- A floating gas bell slides on a fixed upright guide, Ø130, which passes through its roof. This part carries the bell's two bushes and stops gas from escaping along the guide.
- Datum: the lower edge of the bell's skirt, which always hangs in water.
- Roof: mild steel, from 3,200 to 3,208 up, with a hole of Ø220.2.
- Bushes, one at each end: plastic, bore 134, thread M210 × 6 and 100 long, flange Ø220 × 20.
- Stops on the guide, which meet the bushes' flanges: 20 below the datum with the bell at its lowest, 3,738 above it at its highest.
- An overfull bell must blow off first through ports in the skirt, 658 up.
- Load: the whole bell, 2.3 t, rests on the lower bush when empty.
- 20 a year, outdoors.

A sliding bush can't hold hydrogen, but water can. The sleeve therefore reaches down as far as the skirt, some 630 deeper than the blow-off ports, and gas finds the ports long before it finds the sleeve's mouth.

At the top it stands 510 above the roof. At 3,718 long it fills the room between the stops, and sets the bushes as far apart as possible. Their play of 4 over 3,758 then lets the bell's edge, at a radius of 1,555, rise or sink by only 1.7.

The tube is Ø220 × 10, of mild steel S235 like the roof to which it is welded. Each end is turned with a thread M210 × 6, 106 deep: the bush's 100 and one pitch to run out. The thread leaves a wall of 5. When the empty bell rests, 22.6 kN on that ring of 3,377 mm² is 7 MPa.

The model, in CadQuery:

```python
"""Bell sleeve. It dips as deep as the skirt, so water seals the centre guide too."""

import cadquery as cq

BELL_H = 3200
BELL_ROOF_T = 8
BELL_TOP = 5780
BELL_Z0 = BELL_TOP - BELL_ROOF_T - BELL_H
BELL_SLEEVE_D = 220
BELL_SLEEVE_WALL = 10
BELL_SLEEVE_TOP = 6290
BUSH_THREAD = 210
BUSH_PITCH = 6
BUSH_L = 100

length = BELL_SLEEVE_TOP - BELL_Z0
bush_bore = cq.Workplane("XY").circle(BUSH_THREAD / 2).extrude(BUSH_L + BUSH_PITCH)

result = (
    cq.Workplane("XY")
    .circle(BELL_SLEEVE_D / 2)
    .circle(BELL_SLEEVE_D / 2 - BELL_SLEEVE_WALL)
    .extrude(length)
    .cut(bush_bore)
    .cut(bush_bore.translate((0, 0, length - BUSH_L - BUSH_PITCH)))
)
```
